This part closes the nose of a racing drone's pod and holds the pilot's camera at a set tilt. Coordinates are (y, h): y to the rear from the craft's centre, h above the deck.

The pod's side plates stand 29 mm apart. Their nose runs from (-58, 0) up to (-58, 19.5), then slopes to (-38, 37). A 5 mm spacer crosses between them at (-28, 31); on it, the roof's lugs take 1.6 mm against each side. The roof begins at y = -26. The front motors' 2.2 mm leads come in over the deck through notches in the side plates, from y = -51 to -40. A 10.5 mm square port in each plate, centred on (-42.5, 16.5), lets a key reach the camera's screw. Two 2.9 mm tapping screws rise 6.5 mm through the deck at y = -54.6, 10.5 mm either side of centre.

The camera is 19 mm square and weighs 8 g. It pivots at (-40.5, 20.5) on an M2 screw each side, and reaches 6 mm behind the pivot. The 11 mm lens reaches 14.5 mm ahead. Tilt must stop at 20 and 50 degrees up and hold through a 10 g landing.

A bumper on the front takes two 2.2 mm screws from inside, at h = 15.5 and ±6.5 mm. 300 a year.

A hood with inside bars, bores and recesses would need a complicated mould. At 300 a year it is sintered in PA12, lying on its side so that the spacer's bore comes out round.

The bore is 5.2 mm, and its hub is 25.4 mm wide to fit between the roof's lugs. Two 6.4 mm feet with 2.3 mm pilot holes take the deck screws. Spacer and feet together keep the nose from swinging.

The cheeks are 4.7 mm thick, in the 5 mm between camera and side plates. Round recesses leave 2.2 mm of cheek under each M2 screw and its spring washer, so tightening squeezes the cheeks in by 0.1 mm each on to the case and friction holds the tilt. Two bars, 3.6 mm thick, lie above and below the rear of the camera and meet its case at 20 and 50 degrees.

The hood is 28.6 mm wide in the 29 mm gap, and the room between its cheeks 19.2 mm wide for the 19 mm camera. Sintering strays by 0.2 mm or so: a hood of the full 29 mm could come out wide and hold the side plates off the spacer, and a room of just 19 mm could come out too narrow to take the camera.

The hood's wall is 1.8 mm. Its lens window is 14 mm wide and 18.7 mm long up the slope, so the 11 mm lens can swing through the range. A small brow stands over it.

The model, in CadQuery:

```python
"""Camera mount. The nose: a hood on the front spacer and on two screwed feet, with two cheeks that grip the camera."""

import math
import cadquery as cq

NOSE_FOOT = (10.5, -54.6)
FOOT_D = 6.4
FOOT_H = 9
POD_IN = 14.5
POD_H = 38
KNEE = (-58, 19.5)
BROW = (-38, 37)
ROOF_FRONT = -26
NOSE_ANGLE = math.atan2(BROW[1] - KNEE[1], BROW[0] - KNEE[0])
NOSE = [(KNEE[0], 0), KNEE, BROW, (-35, POD_H)]
SPACER_D = 5
FRONT_SPACER = (-28, 31)
SPACER_BORE = SPACER_D + 0.2
LUG_R = 4.3
CAMERA_AT = (-40.5, 20.5)
CAMERA_W = 19
TILT_RANGE, STOP_R, STOP_BEHIND = (20, 50), 1.8, 4.5
CAMERA_SEAT = 11.8
WAVE_D = 5
LENS_WINDOW, LENS_WINDOW_W, LENS_RIM = (1.5, 20.2), 14, 1.2  # its ends, up the slope from the knee
MOUNT_WALL = 1.8
BUMPER_SCREW = (6.5, 15.5)
CLEAR_22 = 2.4
PILOT_29 = 2.3
ROOF_WALL = 1.6
HUB_HALF = POD_IN - ROOF_WALL - 0.2  # half the hub's width, between the roof's lugs
HOOD_HALF = POD_IN - 0.2  # half the hood's width; a hood sintered wide still clears the side plates
ROOM_HALF = CAMERA_W / 2 + 0.1  # half the room between the cheeks; sintered narrow, it still takes the camera
NOSE_PLANE = cq.Plane(
    origin=(0, *KNEE), xDir=(1, 0, 0), normal=(0, -math.sin(NOSE_ANGLE), math.cos(NOSE_ANGLE))
)


def both_sides(half):
    return half + [(-x, *rest) for x, *rest in reversed(half)]


y, h = FRONT_SPACER
low, high = LENS_WINDOW

cheek = [(ROOF_FRONT - 0.2, POD_H), (ROOF_FRONT - 0.2, 36), (y - 5, 36), (y - 5, 13), (y - 11, 5), (-52, 5), (-52, 0)]
mount = cq.Workplane("YZ").polyline(NOSE + cheek).close().extrude(HOOD_HALF, both=True)
room = (
    cq.Workplane("YZ")
    .polyline([*NOSE[1:], (0, POD_H), (0, -10), (KNEE[0], -10)])
    .close()
    .offset2D(-MOUNT_WALL)
    .extrude(ROOM_HALF, both=True)
)
mount = mount.cut(room)

feet = cq.Workplane("XY").pushPoints(both_sides([NOSE_FOOT]))
mount = mount.union(feet.circle(FOOT_D / 2).extrude(FOOT_H))
pilots = cq.Workplane("XY").pushPoints(both_sides([NOSE_FOOT])).circle(PILOT_29 / 2).extrude(FOOT_H)
mount = mount.cut(pilots)

# hub on the spacer
hub = (
    cq.Workplane("YZ")
    .center(*FRONT_SPACER)
    .circle(LUG_R)
    .extrude(HUB_HALF, both=True)
    .union(cq.Workplane("YZ").center(y - 1.3, h + 3).rect(6, 6).extrude(HUB_HALF, both=True))
)
mount = mount.union(hub)

for tilt, side in zip(TILT_RANGE, (1, -1)):  # bars that end the camera's tilt
    a = math.radians(tilt)
    rise = side * (CAMERA_W / 2 + STOP_R)
    stop = (
        CAMERA_AT[0] + STOP_BEHIND * math.cos(a) + rise * math.sin(a),
        CAMERA_AT[1] - STOP_BEHIND * math.sin(a) + rise * math.cos(a),
    )
    mount = mount.union(cq.Workplane("YZ").center(*stop).circle(STOP_R).extrude(HUB_HALF, both=True))

mount = mount.cut(cq.Workplane("YZ").center(*FRONT_SPACER).circle(SPACER_BORE / 2).extrude(POD_IN, both=True))
mount = mount.cut(cq.Workplane("YZ").center(*CAMERA_AT).circle(1.1).extrude(POD_IN, both=True))
for s in (1, -1):
    seat = (
        cq.Workplane("YZ", origin=(s * CAMERA_SEAT, *CAMERA_AT))
        .circle(WAVE_D / 2 + 0.4)
        .extrude(s * (POD_IN - CAMERA_SEAT))
    )
    mount = mount.cut(seat)

# a shallow panel round the lens
panel = cq.Sketch().push([(0, 12.5)]).rect(22, 14).reset().vertices().fillet(1)
mount = mount.cut(cq.Workplane(NOSE_PLANE).placeSketch(panel).extrude(-0.4))

# and a round brow over it
brow_r = LENS_WINDOW_W / 2 + LENS_RIM
brow = (
    cq.Workplane(NOSE_PLANE)
    .workplane(offset=-0.4)
    .center(0, high - LENS_WINDOW_W / 2)
    .moveTo(brow_r, 0)
    .threePointArc((0, brow_r), (-brow_r, 0))
    .close()
    .extrude(LENS_RIM)
)
mount = mount.union(brow)

window = (
    cq.Workplane(NOSE_PLANE)
    .center(0, (low + high) / 2)
    .slot2D(high - low, LENS_WINDOW_W, 90)
    .extrude(MOUNT_WALL + 0.4, both=True)
)
mount = mount.cut(window)

bumper_holes = (
    cq.Workplane("XZ", origin=(0, KNEE[0], 0))
    .pushPoints(both_sides([BUMPER_SCREW]))
    .circle(CLEAR_22 / 2)
    .extrude(-MOUNT_WALL)
)
mount = mount.cut(bumper_holes)

result = mount
```
